One hand indexes a collet indexer: it squeezes a release rod toward a handle, then swings the handle 95° about the spindle. This is the handle.

Origin: spindle axis at the collar's seat; z points to the nose.
- The collar holds it in a slot 6.5 mm wide, from x 42.9 to 49.4, open toward negative y and 19 mm deep from y 0.
- Two 4 mm pins cross the slot along x, at (y 12, z 13) and (y 4.6, z 8.9).
- The 8 mm release rod moves beside the handle, its near side at x 41. It pivots at y -30.8, z -42.5 and its tip is 94 mm from there. It swings from 41° to 9° below square to the spindle.
- At rest, the two tips should be no more than 60 mm apart for the hand.
- Turning the spindle takes about 1 N m.
- Bare or gloved hands, coolant; 500 a year.

The pins and slot already set the handle's line, 29° down from square to the spindle, so a straight flat bar will do. It is laser cut from plate ground to 6.35 mm, because rolled plate can run several tenths over and the 6.5 mm slot leaves only 0.15 mm. The 42CrMo4 comes quenched and tempered and needs no heat treatment afterwards.

The slot walls take the sideways push of the swing. Two 4 mm holes, 8.5 mm apart, take the pins that hold the angle against the squeeze.

The bar is 156.7 mm long overall. That brings its end beside the tip of the squeezed rod, and about 49 mm from it at rest, within one hand's span. A sideways push at the end has a lever of about 120 mm, so 1 N m needs only 8 N. Bending at the slot's mouth is then 8 N × 137 mm / 77 mm³, or about 14 MPa.

The width is 12.7 mm, with round ends. Laser edges are sharp in the hand, so the outline is rounded 2 mm on both faces.

The model, in OpenSCAD:

```openscad
// Turning handle, lying flat.
// The origin is the centre of the inner pin hole, on the face toward the rod:
// x 43, y 12, z 13 in the brief. Here x runs along the bar to its tip,
// and z is the brief's x.

$fn = 96;

BAR_T = 6.35;
BAR_W = 12.7;
BAR_L = 144;
BAR_ROUND = 2;
BAR_PIN_D = 4;
BAR_PIN_PITCH = 8.5;

eps = 0.01;

// Disc with its top and bottom rims rounded
module bar_end() {
    rotate_extrude()
        hull() {
            square([BAR_W / 2 - BAR_ROUND, BAR_T]);
            for (y = [BAR_ROUND, BAR_T - BAR_ROUND])
                translate([BAR_W / 2 - BAR_ROUND, y])
                    circle(r = BAR_ROUND);
        }
}

module handle() {
    difference() {
        hull()
            for (x = [0, BAR_L])
                translate([x, 0, 0])
                    bar_end();

        for (x = [0, BAR_PIN_PITCH])
            translate([x, 0, -eps])
                cylinder(d = BAR_PIN_D, h = BAR_T + 2 * eps);
    }
}

handle();
```
